Strip torches on a flame cutter are set to height by hand, and each needs a guide fixed to an upright 60 mm square steel tube. The torch has a 30 mm barrel, free for 176 mm between its head and a circlip, and must move by at least 100 mm. A rack 8 mm wide stands out from the barrel, its tooth tips 20 mm from the torch's axis on the side toward the tube. It meshes with a pinion 20 mm in diameter and 20 mm long, made in one with a 12 mm shaft that lies 28 mm from that axis and leaves to the left, seen from the tube, where a handwheel presses a 24 mm washer against the guide. The torch weighs 1.5 kg and must lock at any height, in heat and dust. Each machine has five, so 300 a year.

The guide is welded to a steel tube, so it is mild steel S235: a 50 x 72 x 56 mm block, sawn from bar, bored and broached. Its 56 mm height guides the barrel well and leaves 176 - 56 = 120 mm of stroke, with the torch's own head and circlip as stops.

The bore is 30.1 mm. A slot 8.4 mm wide, broached beside it, passes the rack and keeps the torch from turning.

The pinion is wider than its shaft, so it goes in from the right through a 21 mm bore, 35 mm deep. This leaves 15 mm of 12 mm bore on the left as the shaft's only bearing, which is enough for a hand-turned pinion. The left face is flat where the washer rubs.

An M6 thread opposite the rack, through 11 mm of wall, takes the locking screw.

The model, in CadQuery:

```python
"""Torch holder."""

import cadquery as cq

LEAD_IN = 0.5
HOLDER_W = 50
HOLDER_H = 56
HOLDER_FRONT = -46
HOLDER_REAR = 26
STRIP_D = 30
STRIP_TEETH = 18
STRIP_PINION_Y = -28
STRIP_SHAFT = 12
STRIP_RACK_W = 8
STRIP_FACE = 20

# Reamed or bored holes with a lead-in.
holder = (
    cq.Workplane("XY", origin=(0, HOLDER_FRONT, 0))
    .box(HOLDER_W, HOLDER_REAR - HOLDER_FRONT, HOLDER_H, centered=(True, False, True))
    .faces(">Z")
    .workplane(origin=(0, 0, 0))
    .hole(STRIP_D + 0.1)
    .faces(">Z")
    .edges("%CIRCLE")
    .chamfer(LEAD_IN)
)

rack_slot = cq.Workplane("XY", origin=(0, -20.5, 0)).box(
    STRIP_RACK_W + 0.4, 20.5, HOLDER_H, centered=(True, False, True)
)
shaft_hole = (
    cq.Workplane("YZ", origin=(-HOLDER_W / 2, STRIP_PINION_Y, 0))
    .circle(STRIP_SHAFT / 2)
    .extrude(HOLDER_W)
)
pinion_hole = (
    cq.Workplane("YZ", origin=(HOLDER_W / 2, STRIP_PINION_Y, 0))
    .circle((STRIP_TEETH + 3) / 2)
    .extrude(-(HOLDER_W + STRIP_FACE) / 2)
)
# A tapped hole is drawn at its thread's diameter.
screw_hole = cq.Workplane("XZ", origin=(0, HOLDER_REAR, 0)).circle(6 / 2).extrude(HOLDER_REAR)

holder = holder.cut(rack_slot).cut(shaft_hole).cut(pinion_hole).cut(screw_hole)

result = holder
```
